- Closes the outboard side of an exoskeleton's right ankle and takes knocks from furniture and door frames.
- Datum: ankle axis at the shank link's inboard face; y up, z inboard.
- Link: outboard face at z = -27.5, with M4 threads 41 mm ahead of and behind the axis, at y = 71.
- Shank cover above: lower edge at y = 80, where it reaches 65 mm forward and 66 mm back; outer face at z = -50. The joint between the two must not gape.
- Belt drive inside reaches z = -47.3.
- The foot's arm turns inboard of it, from z = 20.
- It comes off alone, to reach the belt and when damaged.
- Indoors, black; 50 a year.

Of all the leg's skin this piece gets hit most, so it is separate and held by two screws. Sintered PA12 is tough enough for a bumper and needs no mould for 50 a year.

It lies outside the shank cover, not flush with it. Its inner face follows the cover's outline with 0.5 mm of play and its wall is 2.5 mm, so it stands 3 mm proud and is struck first. It reaches up to y = 90, a lap of 10 mm that hides the joint. Round the ankle it forms a drum of 65 mm radius, and the outboard edge is rounded by 30 mm, so that it glances off a door frame.

Inside, 3.2 mm is left over the belt drive. The inboard edge stops at z = 19, 1 mm short of the turning arm. Two pillars with 8.6 mm wells bring the screw heads down to the link.

These two alone can't hold the cap against a knock on the drum: both stand at y = 71, well above it. With nothing below them, a push of 25 N level with the axis puts 25 x 71 / 2 = 890 N mm on each pillar. Over 20.5 mm of 12 mm tube with an 8.6 mm bore, in PA12 of 1700 MPa, that bends it by 0.8 degrees and lays the rear edge on the turning arm, 1 mm away; a harder knock goes on into the belt drive. So two more pillars, 12 mm thick and without screws, stand 36 mm ahead of and behind the axis at y = -36. They end at z = -27.8, 0.3 mm short of the link's outboard face, which is solid there from 45 to 57.5 mm round the axis; the gap lets the screwed pillars seat first. A knock closes it while the drum's lowest edge, 136 mm below the screws, moves 0.3 x 136 / 107 = 0.4 mm of the 1 mm to the arm, and then goes through them into the link.

The part in CadQuery (millimetres):

```python
"""Right ankle cap."""

import math
import cadquery as cq

SHANK = 376
CLEAR = {2.5: 2.9, 3: 3.4, 4: 4.5, 5: 5.5, 6: 6.6, 8: 9}  # ISO 273 clearance holes
CARRIER = 27.5  # thickness of a link that carries the drive
ARM_Z = 20
WALL = 2.5
SEAM = 0.5
OUTER_Z = -50
INNER_Z = 34
DRUM = 62
CHEEK = 67
CHEEK_X = 4
ANKLE_SEAM = 90
ANKLE_SWELL = 3
ANKLE_CAP_BOLTS = ((-41, 71), (41, 71))
ANKLE_CAP_RESTS, REST_GAP = ((-36, -36), (36, -36)), 0.3  # pillars without screws, which meet the link when the drum is struck
POST_R, POST_BORE = 6, 8.6


def polar(r, angle, x=0, y=0):
    return x + r * math.cos(math.radians(angle)), y + r * math.sin(math.radians(angle))


def wrap(circles, z, inset=0):
    """The outline of a band laid anticlockwise round circles (x, y, radius)."""
    rounds = [(x, y, r - inset) for x, y, r in circles]
    normals = [math.degrees(math.atan2(b[1] - a[1], b[0] - a[0]) - math.acos((a[2] - b[2]) / math.dist(a[:2], b[:2])))
               for a, b in zip(rounds, rounds[1:] + rounds[:1])]
    x, y, r = rounds[0]
    outline = cq.Workplane("XY", origin=(0, 0, z)).moveTo(*polar(r, normals[-1], x, y))
    for k, (x, y, r) in enumerate(rounds):
        before, after, (u, v, q) = normals[k - 1], normals[k], rounds[(k + 1) % len(rounds)]
        swing = (after - before) % 360
        outline = (
            outline
            .threePointArc(polar(r, before + swing / 2, x, y), polar(r, after, x, y))
            .lineTo(*polar(q, after, u, v))
        )
    return outline.close()


def cushion(circles, z0, z1, below, inset=0):
    """A solid on a wrapped outline with its lower edge rounded."""
    return (
        wrap(circles, z0 + inset, inset)
        .extrude(z1 - z0 - 2 * inset)
        .faces("<Z").edges().fillet(below - inset)
    )


def pins(spots, d, z0, z1):
    return cq.Workplane("XY", origin=(0, 0, z0)).pushPoints(spots).circle(d / 2).extrude(z1 - z0)


# Drum at the lower joint, cheek at the upper one, and the flanks between
SHANK_OUTLINE = [(0, 0, DRUM), (73 - 400, 290, 400), (CHEEK_X, SHANK, CHEEK), (500 - 71, 190, 500)]
SHANK_EDGE = 27


def make_left_ankle_cap():
    """It laps over the shank's cover, and takes the knocks."""
    skin_z = OUTER_Z - ANKLE_SWELL
    body = cushion(SHANK_OUTLINE, OUTER_Z, INNER_Z, SHANK_EDGE, -ANKLE_SWELL)
    slab = (
        cq.Workplane("XY", origin=(-200, -200, skin_z))
        .box(400, 200 + ANKLE_SEAM, ARM_Z - 1 - skin_z, centered=False)
    )
    rests = pins(ANKLE_CAP_RESTS, 2 * POST_R, skin_z, -CARRIER - REST_GAP)
    hollow = cushion(SHANK_OUTLINE, OUTER_Z, INNER_Z, SHANK_EDGE, -SEAM).cut(rests)  # the hollow leaves the rests standing
    # Pillars from the skin down to the link, each with a well for its screw
    posts = pins(ANKLE_CAP_BOLTS, 2 * POST_R, skin_z, -CARRIER).intersect(body)
    return (
        body.intersect(slab)
        .cut(hollow)
        .union(posts)
        .cut(pins(ANKLE_CAP_BOLTS, CLEAR[4], skin_z, -CARRIER))
        .cut(pins(ANKLE_CAP_BOLTS, POST_BORE, skin_z, -CARRIER - WALL))
    )


piece = make_left_ankle_cap()

result = piece.mirror("YZ")
```
